A ring-shaped heater plate, 480 mm inside and 1020 mm outside, lies under a turntable in vacuum. Three ring elements, 8 mm square, sit flush in grooves in its underside at radii of 275, 350 and 470 mm from the table's axis. They weigh 0.48, 0.61 and 0.82 kg. We need the support that keeps them in their grooves and carries the plate.

Six ceramic posts stand at a radius of 410 mm, each with a top 16 mm across. An M6 screw goes down through each post into the chamber's floor. Its 10 mm head stands up into a radial slot in the plate and guides it. Plate and elements weigh about 33 kg.

The plate reaches 260 °C and grows by some 2.3 mm at the posts, so it must slide freely. A heat shield lies 17 mm below it. Per machine six are needed, which makes 60 a year.

One flat strap per post does both jobs: the plate rests on it, and it closes all three grooves from below. I cut it from 3.04 mm 304L sheet, which stands 260 °C in vacuum without a coating.

It is 219 mm long and lies radially, from 263 to 482 mm. That is 12 mm past the centrelines of the inner and outer elements, or 8 mm past their edges. The width is 20 mm, so it overhangs the post's 16 mm top, and the corners are rounded to 5 mm.

A single 6.6 mm hole takes the M6 screw, whose head clamps the strap to the post. Nothing fixes strap to plate, so the plate slides on the flat face as it grows.

The longest overhang is 135 mm, to the inner element. One sixth of that element weighs 0.8 N and bends the strap by 0.8 × 135³/(3 × 190,000 × 46.8) = 0.07 mm, so the element stays in its groove.

The model, in OpenSCAD:

```openscad
// Element strap. Origin: the post's axis, at the strap's underside; +x points away from the table's axis, +z up to the plate.

$fn = 96;

ELEMENT_R = [275, 350, 470];
HEATER_POST_R = 410;
STRAP_W = 20;
STRAP_T = 3.04;

eps = 0.01;

module disc(d, z0, z1) {
    translate([0, 0, z0])
        cylinder(d = d, h = z1 - z0);
}

module pad(x0, x1, y0, y1, z0, z1, radius) {
    translate([0, 0, z0])
        linear_extrude(height = z1 - z0)
            offset(r = radius)
                offset(delta = -radius)
                    translate([x0, y0])
                        square([x1 - x0, y1 - y0]);
}

difference() {
    pad(ELEMENT_R[0] - HEATER_POST_R - 12, ELEMENT_R[2] - HEATER_POST_R + 12,
        -STRAP_W / 2, STRAP_W / 2, 0, STRAP_T, 5);  // keeps the elements in their grooves
    disc(6.6, -eps, STRAP_T + eps);
}
```
